- Two neighbouring rotors of a quadcopter each have a fence that ends at a post. This part closes the gap between the two posts.
- Datum: midway between the posts, x outward. The posts are 8 mm thick and stand at y = ±62.
- At each post it lies flat against a 2 mm rail with a 10 mm round end, under one shared 2.9 mm screw.
- Rotor axes: x = -67, y = ±90. Blade tips sweep a radius of 63.4 mm, at another height.
- Seen from above, the fence should stay outside both circles but pass within 5 mm of each.
- It takes a pull or push of 10 N between the posts.
- The same piece is used left and right, above and below: 800 a year.

To pass close to both circles, the strip must dip inward between them. From each post it slants in to x = -34 and then runs straight past the middle. On the slants its inner edge lies 66 mm from the rotor axis, 2.5 mm outside the blade tips. The bends are rounded to 14 mm on the centreline.

The dip costs stiffness, since a pull between the posts now bends the strip. At 7 mm wide and 2 mm thick the stress is 10 × 34 / (2 × 7² / 6) = 21 MPa, about a third of polycarbonate's yield.

It is routed from 2 mm polycarbonate sheet. Each end has a 10 mm eye to match the rail it lies on, with a 3.4 mm hole and 6 mm radii where eye and strip meet. It is flat and symmetrical, so it fits any of its places.

CAD program (FreeCAD, mm):

```python
"""Guard link."""

import FreeCAD as App
import Part
from FreeCAD import Vector

ROTOR_Y = 90
M3_CLEAR = 3.4
PLATE = 2
EYE_D = 10
GUARD_U = 67
SIDE_POST = (GUARD_U, -28)
BOW_R = 14
LINK_HALF = ROTOR_Y + SIDE_POST[1]
LINK_IN, LINK_STRAIGHT, LINK_W = 34, 42, 7


def upright_edges(shape, corners):
    """The upright edges that stand on the given corners."""
    return [e for e in shape.Edges
            if any((e.CenterOfMass - c - Vector(0, 0, PLATE / 2)).Length < 1e-4 for c in corners)]


def rail(points, width):
    """A strip along a line that bends to the right, with an eye at each end."""
    normals = []
    for a, b in zip(points, points[1:]):
        way = (b - a).normalize()
        normals.append(Vector(-way.y, way.x, 0))
    miters = [(m + n) * (1 / (1 + m.dot(n))) for m, n in zip(normals, normals[1:])]
    sides = [normals[0]] + miters + [normals[-1]]
    outer = [p + s * (width / 2) for p, s in zip(points, sides)]
    inner = [p - s * (width / 2) for p, s in zip(points, sides)]

    outline = Part.makePolygon(outer + inner[::-1] + [outer[0]])
    strip = Part.Face(outline).extrude(Vector(0, 0, PLATE))
    strip = strip.makeFillet(BOW_R + width / 2, upright_edges(strip, outer[1:-1]))
    strip = strip.makeFillet(BOW_R - width / 2, upright_edges(strip, inner[1:-1]))

    eyes = [Part.makeCylinder(EYE_D / 2, PLATE, p) for p in (points[0], points[-1])]
    return strip.multiFuse(eyes).removeSplitter()


points = (
    Vector(0, -LINK_HALF, 0),
    Vector(-LINK_IN, -LINK_STRAIGHT / 2, 0),
    Vector(-LINK_IN, LINK_STRAIGHT / 2, 0),
    Vector(0, LINK_HALF, 0),
)
width = LINK_W

strip = rail(points, width)
for p in (points[0], points[-1]):
    strip = strip.cut(Part.makeCylinder(M3_CLEAR / 2, PLATE + 2, p - Vector(0, 0, 1)))

result = strip
Part.show(result)
```
